The battery in a robot's back is reached through an opening in the painted back cover. Design the lid for it.

Datum: the frame's rear face, on the centre line, level with the pack's underside; x to the robot's left, z up, distances outward from that face.
- Opening: 164.8 mm wide, from z = -22.4 to 220.4, corners about 10 mm.
- The lid continues the cover's surface, which lies 48 mm out at z = -10, 54 at 46, 56 from 100 to 170 and 52 at 232. That is in the middle; below z = 46 the sides round off, to 44 at x = ±82, z = -10.
- The frame can be tapped M3 at x = ±70, z = -12 and 210.
- The pack is 150 mm wide and 194 high. Its guard, 120 mm wide, reaches 42 mm out.
- With the lid on, people must reach a key at x = 0 and a charging socket at x = 36, both at z = 120 and 16 mm across. Their faces lie 39 mm out, behind 20 mm holes in the guard.
- Warm air has to get out.

Quantity: 100 a year. Service staff open it with one hand tool.

A mould for 100 lids a year is hard to repay, and the screw posts are over 45 mm deep. Printing in PA12 powder makes them without draft, and the part is painted like the cover round it.

The lid is 164 x 242 mm, which leaves a 0.4 mm joint all round as drawn. A print can be 0.3 % out, 0.7 mm over this height, and paint narrows the joint too: try each lid in its opening, and sand tight edges before it is painted. The upper and lower screw holes, 222 mm apart, can be out by 0.7 mm too, and at 3.4 mm they take up only 0.4: drill them out to 4 mm. Its wall is 2 mm thick and follows the given surface.

Four posts, 10 mm thick, stand straight on the frame above and below the pack, so a push on the lid goes into the frame. Each has a 6.5 mm well down to a 2 mm floor. An M3 button screw sits at the bottom, out of sight, and one 2 mm hex key opens all four. The upper heads lie 50 mm deep, out of reach of a common L-key, so it needs a blade of 70 mm or more.

Two 20 mm holes give access to key and socket. Both lie 17 mm below the lid's face, so the charging plug must be slimmer than 20 mm over that length. Six slots, 80 x 4 mm, let the warm air out through 1,900 mm² below them.

The model, in CadQuery:

```python
"""Battery hatch, in the robot's coordinates: x to its left, y to its rear, z up from the floor. The brief's datum lies at y = 46, z = 1030.
The skin is the whole torso's, with the draft of its moulded covers."""

import math
import cadquery as cq

FAR = 600
WALL = 2
DRAFT = math.tan(math.radians(1))
POST_D = 10
POST_FLOOR = 2
POST_WELL = 6.5
CLEAR = {2: 2.4, 3: 3.4, 4: 4.5, 5: 5.5, 6: 6.6, 8: 9}
TORSO_ROWS = [(957, 82, 72, 72, 44, 50, 46), (970, 91, 88, 82, 48, 62, 50), (1020, 108, 99, 94, 52, 82, 54), (1076, 127, 104, 100, 56, 90, 56), (1130, 131, 106, 102, 60, 92, 57),
              (1200, 134, 107, 102, 62, 92, 58), (1262, 134, 102, 98, 60, 92, 58), (1317, 134, 81, 85, 56, 90, 57), (1334, 119, 66, 72, 52, 76, 48), (1346, 88, 50, 56, 44, 54, 34)]
PLATE_Y = (38, 46)
BATTERY = (150, 116, 194)
POWER_KEY = 1150
CHARGE_X = 36
PORT_HOLE = 20
HATCH = [(82, 1008), (82, 1250)]


def rods(places, d, y0, y1):
    """Round bars along y, at places given by x and z."""
    return cq.Workplane("XZ", origin=(0, y0, 0)).pushPoints(places).circle(d / 2).extrude(y0 - y1)


def both_sides(points):
    """A closed outline from its right half."""
    return [*points, *((-p[0], *p[1:]) for p in reversed(points) if p[0])]


def outline(z, points):
    """A polygon; a third number rounds that corner."""
    face = cq.Face.makeFromWires(cq.Wire.makePolygon([cq.Vector(p[0], p[1], z) for p in points], close=True))
    for p in points:
        if len(p) > 2:
            corner = cq.Vector(p[0], p[1], z)
            vertex = min(face.Vertices(), key=lambda v: (v.Center() - corner).Length)
            face = face.fillet2D(p[2], [vertex])
    return face.outerWire()


def even(rows, count):
    """Rows at even steps, on curves that pass through the given ones and never overshoot them."""
    steps = [math.hypot(b[0] - a[0], max(abs(v - u) for u, v in zip(a[1:5], b[1:5]))) for a, b in zip(rows, rows[1:])]
    rates = [[(v - u) / h for u, v in zip(a, b)] for a, b, h in zip(rows, rows[1:], steps)]
    slopes = [rates[0], *([2 * p * q / (p + q) if p * q > 0 else 0 for p, q in zip(a, b)] for a, b in zip(rates, rates[1:])), rates[-1]]
    out = []
    for i in range(count):
        s, k = i * sum(steps) / (count - 1), 0
        while k < len(steps) - 1 and s > steps[k]:
            s, k = s - steps[k], k + 1
        t, h = s / steps[k], steps[k]
        out.append([(1 + 2 * t) * (1 - t) ** 2 * a + t * (1 - t) ** 2 * h * p + t * t * (3 - 2 * t) * b + t * t * (t - 1) * h * q for a, b, p, q in zip(rows[k], rows[k + 1], slopes[k], slopes[k + 1])])
    return out


def torso_skin(wall=0.0):
    """Eight facets with soft creases."""
    sections = []
    rows = even(TORSO_ROWS, 22)
    for k, (z, half, front, back, chest, blade, flank) in enumerate(rows):
        a, b = rows[max(k - 1, 0)], rows[min(k + 1, len(rows) - 1)]
        half, front, back = (v - wall * math.hypot(1, (b[i] - a[i]) / (b[0] - a[0])) for i, v in ((1, half), (2, front), (3, back)))
        z -= bool(wall) * (0.5 if k == 0 else wall if k == len(rows) - 1 else 0)
        chest, blade, flank = (v - wall / 2 for v in (chest, blade, flank))
        edge = half - DRAFT * flank * math.hypot(1, (b[1] - a[1]) / (b[0] - a[0]))
        sections.append(outline(z, both_sides([(chest, -front, 22), (edge, -flank, 16), (half, 0), (edge, flank, 16), (blade, back, 22)])))
    return cq.Workplane(obj=cq.Solid.makeLoft(sections))


HATCH_POSTS = [(s * 70, z) for s in (1, -1) for z in (1018, 1240)]
BATTERY_BACK = 5 - PLATE_Y[0] + BATTERY[1]
BATTERY_PORTS = [(x, POWER_KEY) for x in (0, CHARGE_X)]  # its key and its charging socket


def prism(points, y0, y1, r):
    """What lies behind a symmetric outline with rounded corners."""
    return cq.Workplane("XZ", origin=(0, y0, 0)).polyline(both_sides(points)).close().extrude(y0 - y1).edges("|Y").fillet(r)


# A cover's wall, cut from the skin. Its posts stand on the frame, each with a well for its screw.
seat = PLATE_Y[1]
room = torso_skin(WALL).cut(rods(HATCH_POSTS, POST_D, seat, seat + 100))
hatch = (
    torso_skin()
    .cut(room)
    .intersect(prism(HATCH, 40, FAR, 10))
    .cut(rods(HATCH_POSTS, POST_WELL, seat + POST_FLOOR, seat + 100))
    .cut(rods(HATCH_POSTS, CLEAR[3], seat - 1, seat + POST_FLOOR + 1))
    .cut(rods(BATTERY_PORTS, PORT_HOLE, BATTERY_BACK + 5, BATTERY_BACK + 25))
)
for k in range(6):
    hatch = hatch.cut(prism([(40, 1060 + 12 * k), (40, 1064 + 12 * k)], 60, FAR, 1.5))

result = hatch
```
